One sliding jaw of a three-jaw gripper; 600 a year, interchangeable. Datum: gripper axis and guide floor, jaws closed.

The hard-anodised aluminium guideway is 40 mm wide and 42 deep, open at 139 out. Each side has three grooves at heights 8, 18 and 28, 5.5 deep, 4 wide at the bottom, flanks 15°. The jaw moves 17 mm outward.

A wedge rising 30 mm drives it through a T-head, 26 wide and 10 thick on an 11 mm neck, 10.3 long, with a 26 mm wide arm behind it. Between the wedge's three arms, at 60° to each jaw, stand guide pads 12 wide that reach 33 out. The head's outer face leans 17 in 30 inward, from 45 out at its top, height 11.7. The wedge drops in from above. A lid covers everything to 45.5 out, at height 42.

Fingers use two M12 screws with 16 mm sleeves, at 57 and 101 out, and push with 6.6 kN, 210 mm above the jaw. Grease comes through the floor at 86. At the outer end, house a switch cam 18 × 9 mm on an M4 screw.

The finger's 1,630 Nm about the hook tries to lever the jaw out of its guide. Three ribs a side share that at about 45 MPa on the flanks. They need a hard, true surface, so the jaw is 16MnCr5, milled, case-hardened, ground on its running faces and blackened. Each flank has 0.06 mm of play before the guide's coating.

It runs from 19 to 115 mm out, so it stays inside the guideway when open. The top stands at 43.5, and the nose drops to 41.7 to pass under the lid.

The T-slot follows the wedge's slope. When closed only 11.5 mm of head is engaged, so the loaded corners are drilled round at 4 mm. Inside the nose a shelf at height 32.5 holds the wedge while the jaws are pushed home, and lead-ins guide it down.

A groove underneath, as long as the stroke, stays over the grease hole. Drillings lead on to the ribs and the slot.

The part in CadQuery (millimetres):

```python
"""Jaw. Along +x; the origin is on the gripper's axis, level with the guide floor."""

from math import atan2, cos, degrees, radians, sin, sqrt, tan
import cadquery as cq

JAW_ANGLES = (90, 210, 330)
FLAT_ANGLES = (30, 150, 270)
REAR = JAW_ANGLES[0]
STROKE = 17
TRAVEL = 30  # of the wedge
SLANT = degrees(atan2(STROKE, TRAVEL))
EDGE = 0.5
M4 = (4, 0.7, 3.3)
M12 = (12, 1.75, 10.2)
DRILL_POINT = 140
TOP_Z = 127
GUIDE_W, GUIDE_Z = 40, 85
TOOTH_FIRST, TOOTH_PITCH, TOOTH_COUNT = 8, 10, 3
TOOTH_HEIGHTS = [TOOTH_FIRST + k * TOOTH_PITCH for k in range(TOOTH_COUNT)]  # over the guide floor
TOOTH_DEPTH, TOOTH_TIP, FLANK = 5.5, 4, 15
FLANK_PLAY, SIDE_PLAY, TIP_PLAY = 0.06, 0.4, 0.6
JAW_STEP, JAW_OUT, JAW_TOP = 46, 115, 43.5
JAW_IN, JAW_UNDER, NOSE_ROOM = 19, 0.2, 0.3
JAW_NOSE_TOP = TOP_Z - GUIDE_Z - NOSE_ROOM
JAW_W = GUIDE_W - 2 * SIDE_PLAY
RIB_TIP = GUIDE_W / 2 + TOOTH_DEPTH - TIP_PLAY
RIB_RUNOUT, RIB_ROOT_R = 0.6, 0.5  # a level land at each rib's root lets the grinding wheel run out
FINGER_HOLES = (57, 101)
SLEEVE_D, SLEEVE_DEPTH = 16, 4  # H7 seats for the fingers' locating sleeves
FINGER_DEPTHS = (22, 26)
WEDGE_TOP = JAW_NOSE_TOP - TRAVEL
HOOK_AT = 45  # where a slide's outer face meets the wedge's top
HEAD_W, HEAD_T, NECK_W, LIP_T, ARM_ROOM_W = 26, 10, 11, 10, 30
HOOK_ROOM = 0.3
HOOK_ROOT_D, HOOK_ROOT_UNDERCUT = 4, 0.25
HOOK_ROOT_OFF = HOOK_ROOT_D / 2 - HOOK_ROOT_UNDERCUT
LIP_ROOT, FLOOR_ROOT = HEAD_T - HOOK_ROOT_OFF, HOOK_ROOT_OFF  # in a jaw's T-slot, behind its floor
SHELF_TOP = 32.5
SHELF_END = 28.5
LIP_LEAD = 2.5
SHELF_ROOT_R = 2  # the side walls carry the lips' pull round this corner
PAD_W = 12
PAD_ROOM = 1
GREASE_AT, GREASE_D, GREASE_PAST, GREASE_GROOVE_DEPTH = 86, 4, 2, 1.2
GREASE_RISER_AT, GREASE_RISER_D, GREASE_CROSS_D = 74, 3.5, 2.5
GREASE_BRANCH, GREASE_BRANCH_D = 18, 4.5
GREASE_HEIGHTS = [height + TOOTH_PITCH / 2 for height in TOOTH_HEIGHTS[:-1]]
M4_DEPTHS = (12, 14)
CAM_W = 18
CAM_H = 9
CAM_R = 3.5
CAM_HOLE_SIDE = 4.5
CAM_POCKET_AT = 95
CAM_ROOM = 0.15
CAM_HEIGHT, CAM_POCKET_TOP = JAW_UNDER + CAM_H / 2, JAW_UNDER + CAM_H + CAM_ROOM


def turned(angle, out, side=0.0):
    """The point that lies so far out along a ray from the axis, and so far to its left."""
    c, s = cos(radians(angle)), sin(radians(angle))
    return out * c - side * s, out * s + side * c


BRANCH_L, BRANCH_AT = turned(-SLANT, GREASE_RISER_AT - HOOK_AT, GREASE_BRANCH - WEDGE_TOP)


def point_length(d, point=DRILL_POINT):
    return d / 2 / tan(radians(point / 2))


def revolved(outline):
    """A round body from its half section, (radius, height) point by point."""
    return cq.Workplane("XZ").polyline(outline).close().revolve(360, (0, 0, 0), (0, 1, 0)).val()


def drilled(d, depth):
    """A blind hole down from z = 0 with the drill's point."""
    return revolved([(0, 0), (d / 2, 0), (d / 2, -depth), (0, -depth - point_length(d))])


def tapped(thread, depths):
    """A blind thread down from z = 0, and the tap drill's hole beyond it."""
    (d, _, core), (full, deep) = thread, depths
    return revolved([(0, 0), (d / 2, 0), (d / 2, -full), (core / 2, -full), (core / 2, -deep), (0, -deep - point_length(core))])


def tooth_half(side, play=0.0):
    """Half the height of a guide groove, or with play of a rib, so far from the guideway's middle."""
    return TOOTH_TIP / 2 + (GUIDE_W / 2 + TOOTH_DEPTH - side) * tan(radians(FLANK)) - play


def toothed_section(root, tip, low, high, play=0.0, runout=0.0):
    """A bar with three trapezoidal teeth on each side, whose flanks may end in a level run-out."""
    flank = [(side, tooth_half(max(side, root + runout), play)) for side in sorted({root, root + runout, tip})]
    right = [(root, low)]
    for height in TOOTH_HEIGHTS:
        right += [(side, height - half) for side, half in flank] + [(side, height + half) for side, half in reversed(flank)]
    right.append((root, high))
    return right + [(-side, z) for side, z in reversed(right)]


def at_rib_root(edge):
    center = edge.Center()
    return abs(abs(center.y) - JAW_W / 2) < 1e-3 and JAW_UNDER + EDGE < center.z < JAW_TOP - EDGE


def star(reach, width, angles=JAW_ANGLES):
    """Three arms, which point at the jaws unless other angles are given."""
    crotch = width / 2 / sqrt(3)
    corners = ((crotch, -width / 2), (reach, -width / 2), (reach, width / 2))
    return [turned(angle, out, side) for angle in angles for out, side in corners]


def slide_at(behind, height):
    """How far from the axis a plane that lies so far behind a slide's outer face is, at a height."""
    return HOOK_AT - behind / cos(radians(SLANT)) - (height - WEDGE_TOP) * tan(radians(SLANT))


def hook_plane():
    """Square to a slanted slide: x across it, y out of its outer face."""
    down = (sin(radians(SLANT)), 0, -cos(radians(SLANT)))
    return cq.Plane(origin=(HOOK_AT, 0, WEDGE_TOP), xDir=(0, 1, 0), normal=down)


jaw = (
    cq.Workplane("YZ", origin=(JAW_IN, 0, 0))
    .polyline(toothed_section(JAW_W / 2, RIB_TIP, JAW_UNDER, JAW_TOP, FLANK_PLAY, RIB_RUNOUT))
    .close()
    .extrude(JAW_OUT - JAW_IN)
    .edges("|X")
    .filter(at_rib_root)
    .fillet(RIB_ROOT_R)
)

# The nose: mitred to clear the wedge's pads and lead the ribs in, lowered under the lid, and its shelf
pads = (
    cq.Workplane("XY")
    .polyline(star(JAW_STEP, PAD_W + 2 * PAD_ROOM, [angle - REAR for angle in FLAT_ANGLES]))
    .close()
    .extrude(JAW_TOP)
)
lid = (
    cq.Workplane("XY")
    .box(JAW_STEP, GUIDE_W, JAW_TOP, centered=(False, True, False))
    .translate((0, 0, JAW_NOSE_TOP))
)
shelf = (
    cq.Workplane("XY")
    .box(JAW_STEP, GUIDE_W, JAW_TOP, centered=(False, True, False))
    .edges("|Y")
    .fillet(SHELF_ROOT_R)
    .translate((SHELF_END - JAW_STEP, 0, SHELF_TOP))
)
jaw = jaw.cut(pads).cut(lid).cut(shelf)
jaw = jaw.faces(">Z").edges().chamfer(EDGE)

# A vee across the shelf, which leaves the lead-in of lips and side walls
lead_at = slide_at(HEAD_T, SHELF_TOP - LIP_LEAD)
vee = (
    cq.Workplane("XZ", origin=(lead_at, 0, SHELF_TOP))
    .polygon(4, 2 * LIP_LEAD)
    .extrude(HEAD_W / 2, both=True)
)
jaw = jaw.cut(vee)
for side in (-HEAD_W / 2, HEAD_W / 2):
    jaw = jaw.cut(cq.Solid.makeCone(0, LIP_LEAD, LIP_LEAD, pnt=cq.Vector(lead_at, side, SHELF_TOP - LIP_LEAD)))

# Slanted T-slot: room for the head, for the neck between the lips and for the wedge's arm, and the round roots of lips and floor
t_slot = (
    cq.Workplane(hook_plane())
    .moveTo(0, -HEAD_T / 2)
    .rect(HEAD_W + 2 * HOOK_ROOM, HEAD_T)
    .extrude(2 * JAW_TOP, both=True)
    .moveTo(0, -HOOK_AT / 2)
    .rect(NECK_W + 2 * HOOK_ROOM, HOOK_AT)
    .extrude(2 * JAW_TOP, both=True)
    .moveTo(0, -HEAD_T - LIP_T - HOOK_AT / 2)
    .rect(ARM_ROOM_W, HOOK_AT)
    .extrude(2 * JAW_TOP, both=True)
    .pushPoints([(way * HEAD_W / 2, -behind) for behind in (LIP_ROOT, FLOOR_ROOT) for way in (-1, 1)])
    .circle(HOOK_ROOT_D / 2)
    .extrude(2 * JAW_TOP, both=True)
)
jaw = jaw.cut(t_slot)

# Grease: a groove as long as the stroke, a riser, cross drillings between the ribs and a branch to the T-slot
groove = (
    cq.Workplane("XY", origin=(GREASE_AT - STROKE / 2, 0, JAW_UNDER))
    .slot2D(STROKE + GREASE_D, GREASE_D)
    .extrude(GREASE_GROOVE_DEPTH)
)
riser = drilled(GREASE_RISER_D, GREASE_HEIGHTS[-1] + GREASE_PAST).moved(
    cq.Location((GREASE_RISER_AT, 0, 0), (1, 0, 0), 180)
)
cross = (
    cq.Workplane("XZ")
    .pushPoints([(GREASE_RISER_AT, height) for height in GREASE_HEIGHTS])
    .circle(GREASE_CROSS_D / 2)
    .extrude(GUIDE_W, both=True)
)
branch = drilled(GREASE_BRANCH_D, BRANCH_L).moved(
    cq.Location(hook_plane()) * cq.Location((0, 0, -BRANCH_AT), (1, 0, 0), 90)
)
jaw = jaw.cut(groove).cut(riser).cut(cross).cut(branch)

# Finger seat: M12 under a 16 H7 sleeve seat
for x in FINGER_HOLES:
    jaw = jaw.cut(tapped(M12, FINGER_DEPTHS).moved(cq.Location((x, 0, JAW_TOP))))
jaw = (
    jaw.copyWorkplane(cq.Workplane("XY", origin=(0, 0, JAW_TOP)))
    .pushPoints([(x, 0) for x in FINGER_HOLES])
    .cskHole(SLEEVE_D, SLEEVE_D + 2 * EDGE, 90, depth=SLEEVE_DEPTH)
)

# Pocket and thread for the switch cam
pocket = (
    cq.Workplane("YZ", origin=(CAM_POCKET_AT, 0, 0))
    .rect(CAM_W + 2 * CAM_ROOM, 2 * CAM_POCKET_TOP)
    .extrude(JAW_OUT - CAM_POCKET_AT)
    .edges("|X")
    .fillet(CAM_R)
)
cam_thread = tapped(M4, M4_DEPTHS).moved(
    cq.Location((CAM_POCKET_AT, CAM_HOLE_SIDE, CAM_HEIGHT), (0, 1, 0), 90)
)
jaw = jaw.cut(pocket).cut(cam_thread)

result = jaw
```
